Two levers in a drawing toy sit directly on the shafts of small geared motors, whose own bushes can't carry the arms' overhang alone. This part steadies the levers' upper ends. Datum: z = 0 on the tops of the four posts it is screwed to; x = 0 midway between the levers.

- Posts: 5.4 mm, at (±30.8, −9.6) and (±30.6, 23.5), for 2.6 × 10 screws.
- Levers: 6 mm pins at (±22, 10), up to z 2.9, with a shoulder at z −0.3. They turn through 70° and must not lift off.
- Load: about 1 N sideways on each pin, from 15 mN·m of overhang.
- Scatter in the motors' positions must not bend their shafts.
- Room above: up to z 6. The levers sweep below z 0.
- Quantity: 100,000 a year.

Both bearings are in one ABS moulding, so the levers hold each other's distance and four screws do for both. It is a 2 mm plate, narrow in the middle and wide at the posts, moulded without slides.

The bores are 6.2 mm, 0.2 over the pins. Bosses raise them to z 2.9, level with the pins' tops. The plate's underside lies 0.3 mm above the levers' shoulders, which keeps the levers on their shafts.

The screw holes are 3.1 mm for 2.6 mm screws. The cover can therefore shift 0.25 mm each way, settle on the two pins and then be tightened; with close holes it would pull the shafts toward the posts. That takes up only what both motors share. An error in their distance is left to the bores' play, 0.1 mm at each pin, so the pins' distance and the bores' 44 mm may differ by 0.2 mm at most before the shafts are bent. A rib 1.4 mm thick and 2 mm high runs between the bearings and stiffens the narrow middle. Its top at z 4 stays inside the room above.

CAD program (FreeCAD, mm):

```python
"""Cradle cover. Upper journals of both levers. It centres itself on them before its screws are tightened, so the screws don't pull the motors' shafts aside."""

import math
import FreeCAD as App
import Part
from FreeCAD import Vector

DRAFT = 0.7
SLOPE = math.tan(math.radians(DRAFT))
PLAY = 0.2  # on the diameter of moulded journals
PLATE = 2  # wall of the inner mouldings
LEAD_IN = 0.3
PLAIN_PIN = 6  # the deepest hole without draft
CASE_D = 2.6
CASE_BOSS = 5.4
SHOULDER_X, SHOULDER_Y, ARM_Z = 22, 10, 57.6
LEVER_ANGLE = -18
LINK_W = 10
LINK_WALL = 1.6
SWING_FORWARD, SWING_BACK = 25, 45
JOURNAL_D = 6
LEVER_TOP = 6.8
COVER_Z, COVER_FLOAT, HOME_POST_OUT, BACK_POST_OUT, OVERRUN = 61.5, 0.5, 20, 14, 1.5


def both_sides(*points):
    return [(side * x, *rest) for x, *rest in points for side in (1, -1)]


def symmetric(points):
    """A whole outline from its half at +x."""
    return [*points, *[(-x, y) for x, y in reversed(points)]]


def turned(x, y, angle):
    c, s = math.cos(math.radians(angle)), math.sin(math.radians(angle))
    return x * c - y * s, x * s + y * c


def from_shoulder(along, beside, swing=0):
    x, y = turned(along, beside, LEVER_ANGLE + swing)
    return SHOULDER_X + x, SHOULDER_Y + y


HOME_POST = from_shoulder(HOME_POST_OUT, -(LINK_W + CASE_BOSS) / 2 - 0.1, -SWING_FORWARD - OVERRUN)
BACK_POST = from_shoulder(BACK_POST_OUT, (LINK_W + CASE_BOSS) / 2 + 0.1, SWING_BACK + OVERRUN)
COVER_SCREWS = both_sides(HOME_POST, BACK_POST)


def peg(x, y, d, root, tip):
    """A round post or core pin along z: d across at its tip, and drafted from its root."""
    height = abs(tip - root)
    return Part.makeCone(d / 2 + height * SLOPE, d / 2, height, Vector(x, y, root), Vector(0, 0, tip - root))


def fin(x, y, w, l, root, tip):
    """A rib or core blade along z: w by l at its tip, and drafted from its root."""
    height = abs(tip - root)
    grow = height * SLOPE
    blade = Part.makeWedge(-w / 2 - grow, 0, -l / 2 - grow, -l / 2, -w / 2,
                           w / 2 + grow, height, l / 2 + grow, l / 2, w / 2)
    blade.rotate(Vector(0, 0, 0), Vector(1, 0, 0), 90 if root < tip else -90)
    blade.translate(Vector(x, y, root))
    return blade


def pilot(x, y, d, mouth, end):
    """A hole along z with a lead-in at its mouth; a deep one narrows inward, for draft."""
    depth = abs(end - mouth)
    start, inward = Vector(x, y, mouth), Vector(0, 0, end - mouth)
    if depth > PLAIN_PIN:
        hole = Part.makeCone(d / 2 + 0.03, d / 2 + 0.03 - 0.8 * SLOPE * depth, depth, start, inward)
    else:
        hole = Part.makeCylinder(d / 2, depth, start, inward)
    return hole.fuse(Part.makeCone(d / 2 + LEAD_IN, d / 2, LEAD_IN, start, inward))


margin, waist = CASE_BOSS / 2 + 1.3, JOURNAL_D + PLATE
side, front, back = max(HOME_POST[0], BACK_POST[0]) + margin, HOME_POST[1] - margin, BACK_POST[1] + margin

outline = [Vector(x, y, 0) for x, y in symmetric([
    (SHOULDER_X - waist, SHOULDER_Y - waist),
    (side - 2 * margin, front),
    (side, front),
    (side, back),
    (side - 2 * margin, back),
    (SHOULDER_X - waist, SHOULDER_Y + waist),
])]
cover = Part.Face(Part.makePolygon(outline + outline[:1])).extrude(Vector(0, 0, PLATE))
corners = [e for e in cover.Edges if abs(e.CenterOfMass.z - PLATE / 2) < 0.01]
cover = cover.makeFillet(margin - 0.5, corners)

journals = both_sides((SHOULDER_X, SHOULDER_Y))
added = [fin(0, SHOULDER_Y, 2 * SHOULDER_X - JOURNAL_D - 1, 1.4, PLATE, 2 * PLATE)]
added += [peg(x, y, JOURNAL_D + 2 * LINK_WALL, PLATE, ARM_Z + LEVER_TOP - COVER_Z) for x, y in journals]
cover = cover.multiFuse(added).removeSplitter()

holes = [pilot(x, y, JOURNAL_D + PLAY, 0, 2 * PLATE) for x, y in journals]
holes += [Part.makeCylinder((CASE_D + COVER_FLOAT) / 2, PLATE, Vector(x, y, 0)) for x, y in COVER_SCREWS]
for hole in holes:
    cover = cover.cut(hole)

result = cover.removeSplitter()
Part.show(result)
```
